We need the right aileron for a drone that cruises at 20 m/s. It swings 22 degrees up and 28 down about a line on the wing's upper face, where a flexible strip 24 mm wide joins it to the wing.

Take the inner end of that hinge line as datum. The opening in the wing is 523 mm long, starting 1.5 mm inboard of the datum. The wing's trailing edge lies 54 mm behind the hinge at the inner end and 43 mm at the outer. At the hinge the wing is 12 mm deep inboard and 10 mm outboard. The wing's edge stands 0.2 mm ahead of the hinge line.

A control horn of 2 mm sheet enters from below, 50 mm from the inner end, between 8 and 24 mm behind the hinge. Its pin is 18 mm from the hinge and sees up to 33 N. Crews knock these about in the van. 200 a year.

One servo near the inner end drives a surface 520 mm long, so it has to be stiff in twist and hard to dent. I rout it from solid spruce. At roughly 150 cm³ it weighs about 65 g, which I accept to avoid a built-up piece with skins and ribs.

The section is a wedge with a flat top, in line with the wing and ready for the hinge strip. It is about 11 mm deep near the hinge inboard and 9 mm outboard. The trailing edge is 2 mm thick, because spruce much thinner would chip in the van.

Under the hinge the front face leans back at 32 degrees, so it still clears the wing at 28 degrees down. A 0.5 mm upright land keeps the top edge from being a feather. The horn's slot is 2.2 mm wide and stops 3 mm below the top face, so that face stays whole.

The model, in CadQuery:

```python
"""Right aileron."""

import math
import cadquery as cq

GLUE = 0.15  # bond line


class Surface:
    def __init__(self, root, outer, tip, above, below, edge, hinge):
        self.root, self.outer, self.tip = root, outer, tip
        self.above, self.below, self.edge, self.hinge = above, below, edge, hinge


SKIN = 0.3  # aluminium sheet bonded on foam cores
WING = Surface((100, 82, -183), (1290, 52, -115), 1400, 0.27, 0.11, SKIN + GLUE / 2, 0.75)
STRAIGHT = 0.7  # sections run straight from this share of the chord to the trailing edge
AILERON_XS = (690, 1210)
HINGE_GAP = 0.4
HINGE_LAND = 0.5
BEVEL = 32
AILERON_EDGE, AILERON_WEDGE = 2, 11  # thicker than the wing's trailing edge
HORN = 2
AILERON_SERVO_X = 50


def taper_at(surface, x):
    (x0, nose0, tail0), (x1, nose1, tail1) = surface.root, surface.outer
    share = (x - x0) / (x1 - x0)
    return nose0 + (nose1 - nose0) * share, tail0 + (tail1 - tail0) * share


def chord_at(surface, x):
    """Leading and trailing edge at x; the tip rounds off as a quarter ellipse."""
    nose, tail = taper_at(surface, x)
    beyond = max(x - surface.outer[0], 0) / (surface.tip + 0.5 - surface.outer[0])
    return tail + (nose - tail) * math.sqrt(1 - beyond ** 2), tail


def foil_point(x, nose, tail, depth, edge, t):
    """A point of the aerofoil; t is the root of its share of the chord. Depth and edge are negative underneath."""
    u = min(t * t, STRAIGHT)
    height = depth * math.copysign(math.sqrt(u), t) * (1 - t * t) * (1 - u / (3 * STRAIGHT))
    return cq.Vector(x, nose - (nose - tail) * t * t, (nose - tail) * height + edge * math.tanh(6 * t))


def skin_point(surface, x, y, side):
    nose, tail = chord_at(surface, x)
    return foil_point(x, nose, tail, surface.above if side > 0 else -surface.below, side * surface.edge, math.sqrt((nose - y) / (nose - tail)))


def hinge_place(surface, xs):
    """On the upper face at the hinge's inner end: x along the hinge, y forward, z out of that face."""
    ends = []
    for x in xs:
        nose, tail = chord_at(surface, x)
        ends.append(skin_point(surface, x, nose - (nose - tail) * surface.hinge, 1))
    along, back = ends[1] - ends[0], skin_point(surface, xs[0], chord_at(surface, xs[0])[1], 1) - ends[0]
    return cq.Plane(ends[0], along, back.cross(along))


def surface_chord(surface, hinge, x):
    """From the hinge to the trailing edge, x along the hinge."""
    a, b = (hinge.toLocalCoords(skin_point(surface, at, tail, 1)) for at, _, tail in (surface.root, surface.outer))
    return -a.y - (b.y - a.y) * (x - a.x) / (b.x - a.x)


AILERON_HINGE = hinge_place(WING, AILERON_XS)
AILERON_SPAN = AILERON_XS[1] - AILERON_XS[0]


def wedge_corners(chord, edge, angle):
    """A control surface's section as y, z: flat on top, bevelled under the hinge."""
    rise, lean = math.tan(math.radians(angle)), math.tan(math.radians(BEVEL))
    heel = (edge + (chord - HINGE_GAP / 2 + lean * HINGE_LAND) * rise) / (1 + lean * rise)
    return [(-HINGE_GAP / 2, 0), (-chord, 0), (-chord, -edge), (-HINGE_GAP / 2 - (heel - HINGE_LAND) * lean, -heel), (-HINGE_GAP / 2, -HINGE_LAND)]


def wedge(surface, hinge, span, edge, angle):
    inner, outer = (wedge_corners(surface_chord(surface, hinge, x), edge, angle) for x in (0, span))
    return (
        cq.Workplane("YZ")
        .polyline(inner).close()
        .workplane(offset=span)
        .polyline(outer).close()
        .loft(ruled=True)
    )


HORN_SLOT_YS, HORN_SLOT_Z = (-24, -8), -3


def horn_slot(x):
    return (
        cq.Workplane("XY", origin=(x, sum(HORN_SLOT_YS) / 2, HORN_SLOT_Z))
        .slot2D(HORN_SLOT_YS[1] - HORN_SLOT_YS[0], HORN + 0.2, 90)
        .extrude(-12)
    )


result = wedge(WING, AILERON_HINGE, AILERON_SPAN, AILERON_EDGE, AILERON_WEDGE).cut(horn_slot(AILERON_SERVO_X))
```
